Four quadcopter arms meet at the frame's centre, lying on a floor plate. This part lies on top and holds their roots down.

From the centre, in mm: the arms are 16.5 wide and run out at 45 degrees to x and y. Outer M3 screws enter from above at (±30, ±30), with heads 5.7 across that bear on this part. Inner M3 screws rise from below at (±15.25, ±15.25), must pull against this part, and continue upwards into the controller's mounts.

Posts 5 across stand at (31, ±12.5) and (-31.5, ±15), and the part must miss them. The controller sits above, so keep the part thin.

A motor lifts each arm with 10 N at 141.5 from the centre, and a hand may apply 100 N there. One per frame, 3,000 a year.

The posts leave little room beside the arms, so the plate is a cross with limbs as wide as the arms, 101 mm from tip to tip. It clears the nearest posts by 0.9 mm.

It is routed from 2 mm carbon-epoxy twill sheet, with the weave along the limbs and so at 45 degrees to x and y. Diagonally to its weave the sheet has less than half its strength, and the limbs would not bear the hand's load below. Each limb runs 8.1 mm past the outer screw. If a lifted arm pries only at the very end, with its root bearing at the inner screw, 100 N becomes 415 N. The section at the screw hole then sees 415 x 8.1 / (13.3 x 2²/6) = about 380 MPa, against 500. Flight gives a tenth of that.

A 2 mm sheet is too thin for a useful thread, so 4.2 mm holes take press nuts from the top, and the inner screws pull them tighter. The outer screws pass through 3.2 mm holes. The inner corners of the cross have 6 mm radii, and there is a 12 mm hole in the middle.

The part in build123d (millimetres):

```python
"""Clamp plate. The cross that lies on the arm roots and holds the inner press nuts."""

from build123d import *

ARM_ANGLE = 45
PLATE_T = 2
STACK_SQUARE = 30.5  # flight controller standard: M3 on 30.5 x 30.5
ARM_SCREW_SQUARE = 60
M3_CLEAR = 3.2
NUT_HOLE_D = 4.2
ARM_W = 16.5
CLAMP_END, CLAMP_EAR_R = 50.5, 6.5
CLAMP_WAIST_R = 6
CLAMP_HOLE_D = 12


def square(side, x=0):
    """The four corners of a square about a point on the centre line."""
    return [(x + i * side / 2, j * side / 2) for i in (1, -1) for j in (1, -1)]


with BuildPart() as plate:
    with BuildSketch() as plan:
        for angle in (ARM_ANGLE, -ARM_ANGLE):
            RectangleRounded(2 * CLAMP_END, ARM_W, CLAMP_EAR_R, rotation=angle)
        fillet(plan.vertices().sort_by_distance((0, 0, 0))[:4], CLAMP_WAIST_R)
    extrude(amount=PLATE_T)
    with BuildSketch():
        Circle(CLAMP_HOLE_D / 2)
        with Locations(*square(ARM_SCREW_SQUARE)):
            Circle(M3_CLEAR / 2)
        with Locations(*square(STACK_SQUARE)):
            Circle(NUT_HOLE_D / 2)
    extrude(amount=PLATE_T, mode=Mode.SUBTRACT)

result = plate.part
```
